- Joins a gear's output ring to the next link of a robot arm.
- Datum: the face where the link's rim meets this part. Up is toward the gear.
- Gear ring: 85 across, face at +6, sixteen M4 threads on a 77 circle. It has to be centred.
- Link: a socket 103 across and 11.5 deep below the datum, with ten evenly spaced radial M4 countersunk screws 5.5 below it.
- A cable tube with a 16.52 seat, 7.5 long, is pressed in from below along the axis. Its 18 mm collar stops at −2.
- Above the datum a loose seal ring with a bore of 109.2 lies round the part, which turns in a housing bored to 110.
- Twelve M4 cap screws on a 102 circle hold the gear to the housing. Their heads stand still over the part's rim, and reach down to +9.
- Torque up to 150 N m, both ways, with the arm's bending load.
- Dry inside; splashes of milk and water outside the seal.
- 36 a year.

The part is round and has to hold two centrings true to each other, so I turn it from 6061 bar, and drill the bolt circle on the mill and the radial threads in a jig.

An 8 mm plate lies between +6 and −2. Sixteen screws pass through it into the gear. At 150 N m each carries 150 / 0.0385 / 16 = 244 N, which friction between the clamped faces can hold. A recess 85.04 across and 1.5 deep centres the gear ring.

Below the datum a spigot, 102.92 across and 11 long, enters the link's socket. Its bore is 87, so the screw heads on the 77 circle have room, and an 8 mm wall is left for the ten radial threads. These see about 290 N each at peak torque.

The rim above the datum is 109 across, so the seal ring lies loose on it and it turns free in the housing. Its top, at +7.5, passes 1.5 mm under the heads of the gear's fixed screws. The centre hole is 16.5, which gives the tube 0.02 mm of interference.

The part in CadQuery (millimetres):

```python
"""Large output flange. z = 0 lies 65 above the brief's datum, which is at z = -65; +z is up, toward the gear."""

import cadquery as cq

CLEAR = {4: 4.5}  # clearance holes
LEAD_IN = 0.4  # chamfer on turned edges
PLAY = 0.04  # comes off a spigot

out = 65  # coupling plane

# coupling: a spigot in a socket, with radial screws
socket, spigot_bore, spigot_length = 103, 87, 11
play = 2 * PLAY  # in a milled bore
m, radial_count, radial_z = 4, 10, 5.5

# strain wave gear, catalogue size 25
gear_d, spline_d = 110, 85
spline_circle, spline_count = 77, 16
plate_t = 8
spline_z = -59

# cable tube: pressed into the output flange
tube_seat = 16.5

rim, end, floor, spigot = spline_z + 1.5, -out - spigot_length, spline_z - plate_t, socket - play

# half section of (diameter, z) points
section = [
    (tube_seat, floor),
    (spigot_bore, floor),
    (spigot_bore, end),
    (spigot, end),
    (spigot, -out),
    (gear_d - 1, -out),
    (gear_d - 1, rim),
    (spline_d + PLAY, rim),
    (spline_d + PLAY, spline_z),
    (tube_seat, spline_z),
]

# both end faces, the tube seat and the outer diameter have square outer corners
outer_corners = (
    cq.selectors.StringSyntaxSelector("<Z or >Z")
    + cq.selectors.RadiusNthSelector(0)
    + cq.selectors.RadiusNthSelector(-1)
)

flange = (
    cq.Workplane("XZ")
    .polyline([(d / 2, z) for d, z in section])
    .close()
    .revolve(360, (0, 0, 0), (0, 1, 0))
    .edges(outer_corners)
    .chamfer(LEAD_IN)
)

# clearance holes for the spline's screws
flange = (
    flange.copyWorkplane(cq.Workplane("XY", origin=(0, 0, spline_z)))
    .polarArray(spline_circle / 2, 180 / spline_count, 360, spline_count)
    .hole(CLEAR[m], plate_t)
)

# tapped radial holes through the spigot's wall
radial_depth = (socket - spigot_bore) / 2 + 0.5
radial_hole = cq.Workplane("YZ", origin=(-radial_depth, 0, 0)).circle(m / 2).extrude(radial_depth + 0.3)
radial_holes = (
    cq.Workplane("XY", origin=(0, 0, -out - radial_z))
    .polarArray(socket / 2, 180 / radial_count, 360, radial_count)
    .eachpoint(radial_hole.val(), useLocalCoordinates=True)
)

result = flange.cut(radial_holes)
```
